Inside a powder feeder, a gear motor turns a metering wheel at up to 60 rpm through this shaft, with 1.7 N m at the motor's current limit. Positions run outward from the feeder's inboard face. The motor's 6 mm shaft, with two flats 4 mm apart, reaches in to 5.5 mm. Ball bearings of 6 mm bore sit at 7.8 to 12.8 and 53.2 to 58.2 mm; their inner rings are 8.2 mm across. Lip seals for a 6 mm shaft lie at 13.1 to 18.1 and 47.9 to 52.9 mm. The wheel, with a 6.03 mm bore, is centred at 33 mm and driven by a 2 mm cross pin. There is room for 11.5 mm diameter inboard of the first bearing and 7 mm beyond the second, up to 65 mm. Abrasive, sometimes damp powder surrounds the wheel; the yearly need is 240.

Powder and damp reach the middle of the shaft, so it is stainless; grade 303 because it turns and drills cleanly. It is 62.5 mm long and 6 mm thick, as bearings and seals require.

The motor end is a 10 mm head with a blind socket, 5.5 mm deep, cut for both flats with 0.1 mm of play. The motor's shaft enters it by 5 mm and stops short of its floor, so it can't push on the bearings. The socket's corners have a 0.8 mm radius to suit a small end mill. With the same 0.1 mm of play on the socket's round, 6.1 mm, they would foul the sharp edges of the motor's flats by 0.03 mm, and the motor's shaft wouldn't go in. So the round is 6.5 mm, with the flats 4.1 mm apart, and the corners clear the edges by 0.04 mm. The head's inner edge is bevelled down to 8 mm, so it seats on the bearing's inner ring only.

A 2 mm hole 32.5 mm from the head's face takes the pin. That is the weakest section: 1.7 N m gives about 58 MPa of shear there, before the hole's stress peak. The far end is bevelled to enter seal and bearing.

CAD program (CadQuery, mm):

```python
"""Feed shaft. The closed head takes both flats of the gear motor's shaft; a spring pin drives the wheel.

z = 0 is the head's face, 0.5 mm outboard of the feeder's inboard face, and Z runs outward.
Positions in the constants count from the aircraft's centre, with the feeder's inboard face at 110.
"""

import cadquery as cq

LEAD_IN = 0.5
FEED_X = 140
BOX_L = 60
BOX_IN = FEED_X - BOX_L / 2
WHEEL_L = 29
WHEEL_X = 143
WHEEL_END_PLAY = 0.4
FEED_BEARING = (6, 13, 5)
SEAL = (6, 16, 5)
CAVITY_IN = WHEEL_X - WHEEL_L / 2 - WHEEL_END_PLAY
SEAL_GAP = 0.3
BEARING_IN = CAVITY_IN - SEAL[2] - SEAL_GAP - FEED_BEARING[2]
SHAFT_D, SHAFT_HEAD_D, SHAFT_END, CROSS_PIN = FEED_BEARING[0], 10, 173, (2, 16)
DRIVE_DEPTH, DRIVE_PLAY, DRIVE_CORNER_R = 5.5, 0.1, 0.8  # socket with two flats in the shaft's head
DRIVE_ROUND_PLAY = 0.5  # so that the corner radii clear the sharp edges of the motor's flats
GEAR_SHAFT = (6, 13.5)
GEAR_FLATS = 4


def lathe(profile):
    """A solid of revolution about Z from (radius, z) corners."""
    return cq.Workplane("XZ").polyline(profile).close().revolve(360, (0, 0, 0), (0, 1, 0))


SHAFT_FROM = BOX_IN + 0.5


def drive_socket():
    """The gear motor's shaft and its two flats, with their play."""
    flats = cq.Workplane("XY").rect(GEAR_FLATS + DRIVE_PLAY, 2 * GEAR_SHAFT[0]).extrude(DRIVE_DEPTH)
    return (
        cq.Workplane("XY")
        .circle((GEAR_SHAFT[0] + DRIVE_ROUND_PLAY) / 2)
        .extrude(DRIVE_DEPTH)
        .intersect(flats)
        .edges("|Z")
        .fillet(DRIVE_CORNER_R)
    )


head, length, r = BEARING_IN - SHAFT_FROM, SHAFT_END - SHAFT_FROM, SHAFT_D / 2
shaft = lathe([(0, 0), (SHAFT_HEAD_D / 2 - LEAD_IN, 0), (SHAFT_HEAD_D / 2, LEAD_IN), (SHAFT_HEAD_D / 2, head - 1), (SHAFT_HEAD_D / 2 - 1, head), (r, head),
               (r, length - 1), (r - LEAD_IN, length), (0, length)])
cross_hole = (
    cq.Workplane("YZ", origin=(0, 0, WHEEL_X - SHAFT_FROM))
    .circle(CROSS_PIN[0] / 2)
    .extrude(SHAFT_D, both=True)
)

result = shaft.cut(drive_socket()).cut(cross_hole)
```
